- Takes drive from a 27-tooth wheel at 27:9 and carries a thin wheel of its own. Heights are from that thin wheel's lower face.
- Shaft: knurled 1.47 mm from -0.6 to 2.4, 1.4 mm above that. A 2 mm shoulder at -0.6 stops the pinion.
- Thin wheel: 0.4 thick, round hole 4.4 mm, put on from below.
- Driving wheel: module 0.5, 25° pressure angle, shifted -0.25, from 2.0 to 2.5, 9.0 mm away.
- Upper plate: underside at 4.3. The pinion must keep the shaft from rising more than 0.2 mm.
- Torque 3.1 N mm.
- 50,000 a year, lightly oiled.

This pinion also has to be a rivet, so I use C260 brass, which peens without cracking. It is turned and drilled from bar, then hobbed along its whole length.

The nine leaves are 5.6 mm across, from 0.4 to 4.15 mm. The driving wheel needs only a short part of that. The rest brings the top face to 0.15 mm below the plate, where it stops the shaft from rising.

Below 0.4 mm the same leaves are turned down to 4.44 mm. They press into the wheel's 4.4 mm hole like splines, and their ends are then peened out over its lower face.

The bore is 1.45 mm, 0.02 mm tight on the knurl, and leaves about 1 mm of wall under the teeth.

The part in CadQuery (millimetres):

```python
"""Third pinion."""

import math
import cadquery as cq

GAP = 11.5
MODULE, PRESSURE, BACKLASH, SHIFT, ADDENDUM = 0.5, 25, 0.06, 0.25, 1.1
PINION_Z = 9
THIRD_T = 0.4
THIRD_LEVEL = 7.2
END_PLAY = 0.15
CHAMFER = 0.15
PINION_SEAT = 4.4
TIGHT = 0.04
PEEN_H = 0.3
PEEN_GROW = 0.25
PIN_BORE = 1.45


def polar(length, angle):
    return length * math.cos(math.radians(angle)), length * math.sin(math.radians(angle))


PINION_D = MODULE * (PINION_Z + 2 * ADDENDUM)


def gear(plane, teeth, shift, tip_d=None):
    """An involute outline with its first tooth on +x, undercut as a hob leaves it."""
    alpha, pitch = math.radians(PRESSURE), MODULE * teeth / 2
    base, root = pitch * math.cos(alpha), pitch - (1.25 - shift) * MODULE
    tip = tip_d / 2 if tip_d else pitch + (ADDENDUM + shift) * MODULE

    def half(r):
        roll, along = math.acos(min(base / r, 1)), math.sqrt(max(r * r - root * root, 0))
        flank = (MODULE * (math.pi / 4 + shift * math.tan(alpha)) - BACKLASH / 2) / pitch + math.tan(alpha) - alpha - math.tan(roll) + roll
        hob = (MODULE * (math.pi / 4 - 1.25 * math.tan(alpha)) + BACKLASH / 2) / pitch + abs(math.atan(along / root) - along / pitch)
        return math.degrees(min(flank, math.pi / teeth - hob))

    radii = [root + (tip - root) * k / 5 for k in range(6)]
    outline = plane.moveTo(*polar(root, -half(root)))
    for middle in (360 * k / teeth for k in range(teeth)):
        up, down = ([polar(r, middle + side * half(r)) for r in radii] for side in (-1, 1))
        outline = (
            outline.spline(up[1:], includeCurrent=True)
            .threePointArc(polar(tip, middle), down[-1])
            .spline(down[-2::-1], includeCurrent=True)
            .threePointArc(polar(root, middle + 180 / teeth), polar(root, middle + 360 / teeth - half(root)))
        )
    return outline.close()


def stub_seat(seat, z, face, peened):
    """A wheel is driven onto leaves that are turned down to stubs, which bite like splines and are then peened over its face."""
    r, way = (seat + TIGHT) / 2, math.copysign(1, face - z)
    if peened:
        return [(r, z), (r, face), (r + PEEN_GROW, face), (r + PEEN_GROW, face + way * PEEN_H), (r - CHAMFER, face + way * PEEN_H), (r - CHAMFER, face + way * 2 * PEEN_H)]
    return [(r, z), (r, face + way * (2 * PEEN_H - CHAMFER)), (r - CHAMFER, face + way * 2 * PEEN_H)]


def third_profile(peened):
    seat, top = stub_seat(PINION_SEAT, THIRD_T, 0, peened)[::-1], GAP - THIRD_LEVEL - END_PLAY
    return [(PIN_BORE / 2, seat[0][1]), *seat, (PINION_D / 2, THIRD_T), (PINION_D / 2, top), (PIN_BORE / 2, top)]


peened = True
profile = third_profile(peened)
teeth = PINION_Z
tip_d = PINION_D

low, high = min(z for _, z in profile), max(z for _, z in profile)
leaves = gear(cq.Workplane("XY").workplane(offset=low), teeth, SHIFT, tip_d + 0.02).extrude(high - low)
pinion = (
    cq.Workplane("XZ")
    .polyline(profile)
    .close()
    .revolve(360, (0, 0, 0), (0, 1, 0))
    .intersect(leaves)
)

result = pinion
```
